- Sets the distance between two iron electromagnets that face each other across a spinning steel disc.
- Disc: Ø66, 6 mm thick, on a floating shaft. It needs 0.4 mm of air to each magnet, and the real parts vary, so the distance must be adjustable at assembly.
- Magnets: Ø103, with flat faces. Three M5 screws on Ø94, the first at 30°, clamp them together through this part.
- Wire bundles pass at 45°, 135°, 225° and 315°, between radii 38 and 50. The part has to come off with the wiring in place.
- The field must go through the disc, not round it.
- Purge nitrogen at low pressure; 400 a year.

An iron ring would lead the field from one magnet to the other past the disc, so this one is aluminium 6061-T6.

It is turned, and its finished thickness is 6 + 2 × 0.4 = 6.8 mm. At assembly one face is skimmed down to this, to suit the measured parts, which is simpler than stocking shims for a ring this wide. The program draws the ring as it is first turned, at 7.1 mm, 0.3 mm over. Turned straight to 6.8 mm, it would leave nothing to skim, and be too thin wherever the measured parts need more.

The inside is Ø68, 1 mm clear of the disc all round. The outside matches the magnets at Ø103, so the clamping force spreads over a broad flat face and the ring stays parallel.

Four slots, 8 mm wide, run from radius 37 out through the rim, and the ring slides off past the wires. Inside each slot 3 mm of metal remains, which keeps it in one piece. The screw holes are 5.5 mm.

CAD program (build123d, mm):

```python
"""Gap ring."""

from build123d import *

METRIC = {3: (0.5, 5.5, 2.5, 3.4), 4: (0.7, 7, 3, 4.5), 5: (0.8, 8.5, 4, 5.5), 6: (1, 10, 5, 6.6), 8: (1.25, 13, 6, 9)}
ducts = (37, 4, 45)
air_gap = 0.4
disc_r = 33
disc_t = 6
disc_z = 62.6
cup_r = 51.5
cup_screws = (47, 3, 30)
lower_cup_h = 21
upper_pole_z, lower_pole_z = disc_z + disc_t + air_gap, disc_z - air_gap
wire_slot_w = 8
ring_slot_r = 41
skim = 0.3  # left on one face, which is skimmed at assembly to suit the measured parts


def turned(section):
    with BuildPart() as body:
        with BuildSketch(Plane.XZ):
            with BuildLine():
                Polyline(section, close=True)
            make_face()
        revolve(axis=Axis.Z)
    return body.part


def ring(inner, outer, height, z=0):
    return turned([(inner, z), (outer, z), (outer, z + height), (inner, z + height)])


def cup_holes(slot_r):
    """Cutter for the screw holes and wire slots, longer than the ring is thick."""
    with BuildPart() as holes:
        with BuildSketch():
            with PolarLocations(*cup_screws):
                Circle(METRIC[5][3] / 2)
            with PolarLocations(cup_r, *ducts[1:]):
                SlotCenterToCenter(2 * (cup_r - slot_r), wire_slot_w)
        extrude(amount=lower_cup_h + 1, both=True)
    return holes.part


gap_ring = (disc_r + 1, cup_r, upper_pole_z - lower_pole_z + skim)

with BuildPart() as spacer:
    add(ring(*gap_ring))
    add(cup_holes(ring_slot_r), mode=Mode.SUBTRACT)

result = spacer.part
```
